- Supports the rear of a chain case's foot above the rounded back of a steel hood, and takes its screw.
- Datum: the hood's axis. The hood's outside is a cylinder of 135 mm radius.
- The foot's underside lies level with the cylinder's top, 135 above the axis. The foot is 6 mm thick, with a 9 mm hole for an M8 screw, 99 behind the axis.
- Room along the hood: from 87 mm behind the axis, where a slot ends, to 111, where the foot ends.
- Load: the auger's 345 N m turns the case on its screws. The front ones lie on average 139 mm ahead of the pads, so each of two pads takes about 1.25 kN, up or down.
- Under water; the case is taken off for service.
- 60 a year.

Here the hood has dropped away below the foot, by 34 mm at the pad's front and 55 at its rear. A block has to fill that wedge and hold a thread that survives repeated removal.

Laser-cutting the side profile from 16 mm S235 plate gives the curved underside directly, with no milling to fit it. The pad is 20 mm long, from 89 to 109 behind the axis, so it clears the slot and stays under the foot. Both curved side edges, 30 mm each, are open for welding. With 3 mm throats, 1.25 kN loads them by about 7 MPa.

The M8 hole is tapped into the top edge, in the middle of the 16 mm thickness, which leaves 4 mm beside the thread. It has 17 mm of thread and is drilled 21 deep. It stays blind, with nearly 14 mm of steel left above the hood, so no water gets through.

CAD program (CadQuery, mm):

```python
"""Case pad. Welded on the hood's back, level with its top.

x points to the rear and z up. The origin lies 557 behind the hood's axis (AUGER) and 213 above it, in the middle of the pad's thickness.
"""

from math import radians, tan
import cadquery as cq

SIDES = (-1, 1)  # front, rear
PITCH = {3: 0.5, 4: 0.7, 5: 0.8, 6: 1, 8: 1.25, 10: 1.5, 12: 1.75, 16: 2, 20: 2.5}
AUGER = (-557, -213)
HOOD_R = 135
HOOD_TOP = AUGER[1] + HOOD_R
CASE_PAD = (20, 16)
CASE_BOLTS = [(-622, 113), (-572, 113), (-458, -14), (-458, 88)]  # two into weld nuts, two into pads


def blind_tap(d, depth, drilled, pitch=None):
    """The room of a blind tapped hole, down from z = 0: thread, core drill and its 140 degree point."""
    core = (d - (pitch or PITCH[d])) / 2
    return (
        cq.Workplane("XZ")
        .polyline([(0, 0), (d / 2, 0), (d / 2, -depth), (core, -depth), (core, -drilled), (0, -drilled - core * tan(radians(20)))])
        .close()
        .revolve(360, (0, 0), (0, 1))
    )


CASE_TAP = (17, 21)  # thread and core hole

front, rear = (CASE_BOLTS[-1][0] + s * CASE_PAD[0] / 2 for s in SIDES)
hood = cq.Workplane("XZ").moveTo(*AUGER).circle(HOOD_R).extrude(CASE_PAD[1], both=True)

pad = (
    cq.Workplane("XZ")
    .polyline([(front, HOOD_TOP), (front, AUGER[1]), (rear, AUGER[1]), (rear, HOOD_TOP)])
    .close()
    .extrude(CASE_PAD[1] / 2, both=True)
    .cut(hood)
    .cut(blind_tap(8, *CASE_TAP).translate((CASE_BOLTS[-1][0], 0, HOOD_TOP)))
)

result = pad
```
